Small sliders, 4.4 mm thick, carry pipette nozzles along ground 3 mm rods and close up to 4.5 mm pitch. Each needs a plain bearing, pressed into its 5.3 mm hole. Every third slider uses the same rod; the two between have 5.3 mm holes there, which the bearing may pass through but not touch. The tip's end hangs 88 mm below the highest rod and should swing by no more than 0.3 mm from bearing play. Motion is slow, with grease applied once. Eight per machine give 1,200 a year.

A bearing only as long as the slider would be too loose: 0.03 mm of play over 4.4 mm swings the tip 0.6 mm. Bearings on one rod come no closer than 3 × 4.5 = 13.5 mm, so this one can be 13.3 mm long. The swing falls to 0.03 / 13.3 × 88 = 0.2 mm.

Acetal runs well on ground steel with little grease and is turned from rod. The ends are 4.8 mm in diameter and pass the neighbours' holes with 0.25 mm all round. The middle is 5.33 mm, for a light press.

That press squeezes the bore. It is therefore opened to 3.2 mm over the middle 7.5 mm, which also stores grease. The reamed 3.03 mm remains in a 2.9 mm land at each end.

CAD program (build123d, mm):

```python
"""Carrier bush. Its middle is pressed into the carrier, and its ends pass through the two neighbours.
The press closes the middle by 0.04 at most, so the bore is relieved there, holds the grease, and bears at its two ends only."""

from build123d import *

pitch_range = (4.5, 13.5)
carrier_t = pitch_range[0] - 0.1
rod_bore = 3.03
slider_relief = (3.2, 7.5)  # bore and length
slider_d, slider_seat, slider_length = 4.8, 5.3, 3 * pitch_range[0] - 0.2


def outline(*corners):
    """A sketch through corners (a, b) or (a, b, radius)."""
    with BuildSketch() as sketch:
        with BuildLine():
            Polyline([c[:2] for c in corners], close=True)
        make_face()
        for a, b, r in (c for c in corners if len(c) > 2):
            fillet(sketch.vertices().sort_by_distance((a, b, 0))[0], r)
    return sketch.sketch


def turned(*profile):
    """A solid of revolution about z through (radius, z) corners."""
    with BuildPart() as part:
        revolve(Plane.XZ * outline(*profile), Axis.Z)
    return part.part


bore, r, seat, end, middle = rod_bore / 2, slider_d / 2, slider_seat / 2 + 0.015, slider_length / 2, carrier_t / 2
relief, land = (v / 2 for v in slider_relief)
half = [(relief, land), (bore, land), (bore, end), (r - 0.2, end), (r, end - 0.2), (r, middle), (seat, middle - 0.4)]

result = turned(*half, *((a, -b) for a, b in reversed(half)))
```
